The bonnet closes the neck of a small water valve and carries its rising stem. Heights are from the neck's top face, upward.

- Neck: M20 × 1 female thread from -1.2 to -8.5. The face is 27.6 mm across, with a recess 24 mm wide and 1.2 deep for an O-ring.
- Stem: M12 × 1.75, threaded over 10.3 mm, lying from -10 to 0.3 when shut and 6.1 higher when open. Its shank above is 8.9 mm. The back of its 16 mm foot must stop at -7.4.
- Packing: a rubber ring with a coned underside, 11.8 mm wide at height 20 and narrowing to the shank about 2 mm lower. It must not turn with the stem.
- Packing nut: M14 × 1, thread 8 mm deep, then a 13 mm bore; its mouth sits at 12 and must be able to go lower.
- Thrust of about 2 kN either way, and 5 N m that tries to unscrew the bonnet.
- Drinking water, 15.5 bar test, lead below 0.25 %.
- Tightened by spanner; 100,000 made yearly.

A spanner, three threads and a thrust of 2 kN call for sound metal, so I forge the bonnet in lead-free C69300 brass and turn it. The 18 mm hexagon stays as forged, with 3° of draft and rounded corners.

The 27 mm flange lands on the neck outside the O-ring's recess, so the joint tightens metal to metal. The spigot is 7.4 mm long because its end is the stem's upper stop.

The stem thread runs from that end up to height 8.5. Above it the bore narrows to 9 mm and guides the shank with 0.1 mm of play. The stem thread and its bore are cut in one chucking with the spigot, so they run true to it.

At the top, a cone 2 mm deep holds the packing still. A plain 12.7 mm nose above the M14 thread closes the nut's bore, so the rubber cannot escape into the thread. The wall below that thread is only 1.2 mm, the price of a small packing nut.

The model, in CadQuery:

```python
"""Bonnet."""

from math import cos, radians, tan
import cadquery as cq

NECK_TOP = 20
SEAT_Z = 2
BONNET_THREAD = 20
SPIGOT_RELIEF_D, SPIGOT_RELIEF = 18.6, 1.5
FLANGE_D, FLANGE_T, FLANGE_SLOPE = 27, 1.9, 10
FLANGE_EDGE = 0.5
BONNET_AF, HEX_TOP, HEX_SLOPE, HEX_CORNER_R, HEX_BLEND_R, HEX_DRAFT = 18, 8, 40, 2, 1.2, 3
SHOULDER_D, SHOULDER_Z = 16.3, 9.5
GLAND_THREAD = 14
GLAND_RELIEF_D = 12.7
GLAND_RELIEF = 1.5
GLAND_TOP, BONNET_TOP = 17.5, 20  # above its thread a plain nose closes the packing nut's bore
BONNET_THREAD_TOP, STEM_BORE = 8.5, 9
CONE_D, CONE_H = 11.8, 2  # the packing's seat in the bonnet, which keeps it from turning
TURNS, STEM_THREAD, STEM_PITCH = 3.5, 12, 1.75
FOOT_T = 2
WASHER_T = 3
WASHER_SQUEEZE = 0.5
DRILL_POINT = 140
STEM_Z = SEAT_Z + WASHER_T - WASHER_SQUEEZE
STROKE = TURNS * STEM_PITCH
SPIGOT_LEN = NECK_TOP - (STEM_Z + FOOT_T + STROKE)
STEM_DRILL, STEM_DRILL_TOP = STEM_THREAD - STEM_PITCH, BONNET_THREAD_TOP + 2 * STEM_PITCH
POINT_SLOPE = tan(radians(90 - DRILL_POINT / 2))


def slope(angle):
    return tan(radians(angle))


def turned(*points):
    """A solid of revolution about z, from an outline of (radius, height) points."""
    return cq.Workplane("XZ").polyline(points).close().revolve(360, (0, 0, 0), (0, 1, 0))


def bonnet_crown(stock=0):
    """What stays as forged: the flange's sloping top and the hexagon."""
    rim, reach = FLANGE_D / 2 + stock, FLANGE_D / 2 - STEM_BORE / 2
    peak = FLANGE_T + reach * slope(FLANGE_SLOPE)
    corner = BONNET_AF / 2 / cos(radians(30))
    # the hexagon's foot, where it meets the flange's slope
    foot = cq.selectors.BoxSelector((-corner, -corner, 0), (corner, corner, peak), boundingbox=True)
    return (
        cq.Workplane("XY", origin=(0, 0, FLANGE_T))
        .polygon(6, (BONNET_AF - 2 * HEX_CORNER_R) / cos(radians(30)))
        .offset2D(HEX_CORNER_R)
        .extrude(HEX_TOP - FLANGE_T, taper=HEX_DRAFT)
        .intersect(turned((0, 0), (SHOULDER_D / 2 + HEX_TOP / slope(HEX_SLOPE), 0), (SHOULDER_D / 2, HEX_TOP), (0, HEX_TOP)))
        .union(turned((0, 0), (rim, 0), (rim, FLANGE_T - stock * slope(FLANGE_SLOPE)), (STEM_BORE / 2, peak), (0, peak)))
        .edges(foot)
        .fillet(HEX_BLEND_R)
    )


lead, gland_lead = (BONNET_THREAD - SPIGOT_RELIEF_D) / 2, (GLAND_THREAD - GLAND_RELIEF_D) / 2
relief, point = SHOULDER_Z + GLAND_RELIEF, (STEM_DRILL - STEM_BORE) / 2 * POINT_SLOPE

spigot = turned((0, 0), (0, -SPIGOT_LEN), (SPIGOT_RELIEF_D / 2, -SPIGOT_LEN), (BONNET_THREAD / 2, lead - SPIGOT_LEN),
                (BONNET_THREAD / 2, -SPIGOT_RELIEF), (SPIGOT_RELIEF_D / 2, -SPIGOT_RELIEF), (SPIGOT_RELIEF_D / 2, 0))
gland = turned((0, HEX_TOP), (SHOULDER_D / 2, HEX_TOP), (SHOULDER_D / 2, SHOULDER_Z), (GLAND_RELIEF_D / 2, SHOULDER_Z), (GLAND_RELIEF_D / 2, relief),
               (GLAND_THREAD / 2, relief), (GLAND_THREAD / 2, GLAND_TOP - gland_lead), (GLAND_RELIEF_D / 2, GLAND_TOP),
               (GLAND_RELIEF_D / 2, BONNET_TOP), (0, BONNET_TOP))
bore = turned((0, -SPIGOT_LEN), (STEM_THREAD / 2, -SPIGOT_LEN), (STEM_THREAD / 2, BONNET_THREAD_TOP), (STEM_DRILL / 2, BONNET_THREAD_TOP),
              (STEM_DRILL / 2, STEM_DRILL_TOP), (STEM_BORE / 2, STEM_DRILL_TOP + point), (STEM_BORE / 2, BONNET_TOP - CONE_H),
              (CONE_D / 2, BONNET_TOP), (0, BONNET_TOP))

result = (
    bonnet_crown()
    .edges("%CIRCLE")
    .edges(cq.selectors.RadiusNthSelector(-1))
    .edges(">Z")
    .chamfer(FLANGE_EDGE)
    .union(spigot)
    .union(gland)
    .cut(bore)
)
```
